In a surveying telescope this tube guides the focusing lens and carries the focus ring and eyepiece plate. Datum: the cast aluminium body's rear face, backward positive.

- Body: 34.0 mm bore through a wall about 6.5 thick, with an O-ring recess 36.8 across and 0.8 deep at its mouth. Two M3 set screws at -3.3, at ±90°. The body can be warmed to 100 °C.
- Lens cell: 25.94 mm across, its guiding land from -31 to -10 at infinity focus. It moves back 8.5 mm. A 2 mm pin at 0°, at +6.3 at infinity, drives it. Two spring plungers of 3.5 N in its land, at 0°, press it against the far side of its guide.
- Threaded slider on that pin: bore 34.04, from +3.3 to +9.3, moving with the cell.
- Focus ring: bore 48.16 round the tube at 0 to +3, sealed there by a low-drag lip 1.6 wide.
- Eyepiece plate: rests at +18, with two 2 mm dowels at ±45° and two M2 screws at ±82°, all on radius 15.

Glass cubes fill the space ahead of -37, and a camera behind the upper one reaches back to -32. The sight line must not shift. 3,000 a year.

Bore and outer seats must share one axis, or the sight line wanders as the lens moves. So the tube is turned, in 6061, and anodised black against reflections.

It shrinks into the body: 34.05 mm in a 34.0 bore. At 100 °C the bore grows by 22e-6 × 80 × 34 = 0.06 mm, which leaves only 0.01 mm of room, and the tube could seize halfway. So the tube is also chilled, dry, to -20 °C and shrinks by 24e-6 × 40 × 34 = 0.03 mm: with 0.04 mm of room it slips in. Seats for the set screws fix its angle.

The 48 mm flange stops on the body's face and squeezes the O-ring. A groove in its rim holds the lip seal, and the focus ring turns round it.

The 26 mm bore runs right through, for 0.06 mm of play on the cell, which the plungers take up. Within the body's wall the shrink fit closes the bore by up to 0.03 mm, and the cell still passes with 0.03. But at near focus its land reaches back to -1.5, onto a side that stands up to 0.015 mm proud there: the cell tips and the sight line shifts, which the brief forbids. So the bore must be honed back to 26 mm once the tube is shrunk in, before the cell and the glass go in. The cell always covers the bare ring that this leaves. The tube reaches forward to -27, so 17 mm of the cell's land is guided even at infinity focus, and it stays 5 mm clear of the camera and 10 of the glass.

Behind the flange the outside is 33.96 mm, on which the slider runs. A slot 2.1 wide lets the pin travel 8.5 mm, and its ends are the focus stops. The wall is 4 mm here, to hold the dowels and M2 threads in the end face; ahead of the body's bore it is 2.

The model, in CadQuery:

```python
"""Focus tube. z runs backward from the telescope's elevation axis; the body's rear face, the brief's datum, lies at z = 43."""

import math
import cadquery as cq


def polar(radius, *angles):
    return [(radius * math.cos(math.radians(a)), radius * math.sin(math.radians(a))) for a in angles]


def groove(land, root, z0, z1):
    """A groove in an outside diameter, as points of a turned section."""
    return [(land, z0), (root, z0), (root, z1), (land, z1)]


PITCH = {2: 0.4, 2.5: 0.45, 3: 0.5, 4: 0.7, 5: 0.8}
BOX_BACK = -43
FOCUS_TUBE_D = 34
TUBE_FIT = 0.025  # on the radius: how much larger the tube's seat is than the body's bore, which shrinks onto it
TUBE_SET_Y, TUBE_SEAT = BOX_BACK + 3.3, 0.6  # place of this tube's set screws, forward positive; and the depth of the seats that fix its angle
PLATE_AT = 61
FOCUS_TRAVEL = 8.5
FOCUS_PIN_AT = 49.3
FOCUS_BORE = 26
FOCUS_SEAL = (22.7, 43.7, 45.3)
FOCUS_TUBE = [(FOCUS_BORE / 2, 16, 0.5), (15, 16, 0.4), (15, 33.5), (FOCUS_TUBE_D / 2 - 0.2, 35.3), (FOCUS_TUBE_D / 2 + TUBE_FIT, 36.3), (FOCUS_TUBE_D / 2 + TUBE_FIT, -BOX_BACK),
              (24, -BOX_BACK, 0.2), *groove(24, *FOCUS_SEAL), (24, 46, 0.2), (FOCUS_TUBE_D / 2 - 0.02, 46), (FOCUS_TUBE_D / 2 - 0.02, PLATE_AT, 0.3), (FOCUS_BORE / 2, PLATE_AT, 0.3)]
PLATE_BOLTS, PLATE_PINS = polar(15, 82, -82), polar(15, 45, -45)  # two screws hold the eyepiece plate, and two dowels in round holes locate it
BOLT_D, BOLT_DEPTH = 2, 5
PIN_D, PIN_DEPTH = 2, 3.5


def chamfered(section):
    """A section's corner points, with its chamfers worked in."""
    points = []
    for before, corner, after in zip(section[-1:] + section[:-1], section, section[1:] + section[:1]):
        here = cq.Vector(*corner[:2])
        if len(corner) == 2:
            points.append(corner)
        else:
            points += [(here + (cq.Vector(*other[:2]) - here).normalized() * corner[2]).toTuple()[:2] for other in (before, after)]
    return points


def core_hole(d, depth):
    """Diameter and depth of the drill that goes before a blind tap."""
    return d - PITCH[d], depth + 1.6 * PITCH[d]


FOCUS_SLOT = 2.1

tube = cq.Workplane("XZ").polyline(chamfered(FOCUS_TUBE)).close().revolve(360, (0, 0, 0), (0, 1, 0))

# Screw and dowel holes for the eyepiece plate
tube = (
    tube.faces(">Z").workplane(origin=(0, 0, PLATE_AT)).pushPoints(PLATE_BOLTS).hole(BOLT_D, BOLT_DEPTH)
    .faces(">Z").workplane(origin=(0, 0, PLATE_AT)).pushPoints(PLATE_BOLTS).hole(*core_hole(BOLT_D, BOLT_DEPTH))
    .faces(">Z").workplane(origin=(0, 0, PLATE_AT)).pushPoints(PLATE_PINS).hole(PIN_D, PIN_DEPTH)
)

# Flat seats for the set screws, on both sides
seat = cq.Workplane("XZ", origin=(0, -(FOCUS_TUBE_D / 2 - TUBE_SEAT), -TUBE_SET_Y)).circle(3.1 / 2).extrude(TUBE_SEAT + 1)
tube = tube.cut(seat).cut(seat.mirror("XZ"))

# Slot along z through the wall, for the focus pin's travel
slot = (
    cq.Workplane("YZ", origin=(FOCUS_BORE / 2 - 1, 0, FOCUS_PIN_AT + FOCUS_TRAVEL / 2))
    .slot2D(FOCUS_TRAVEL + FOCUS_SLOT, FOCUS_SLOT, 90)
    .extrude((FOCUS_TUBE_D - FOCUS_BORE) / 2 + 2)
)
result = tube.cut(slot)
```
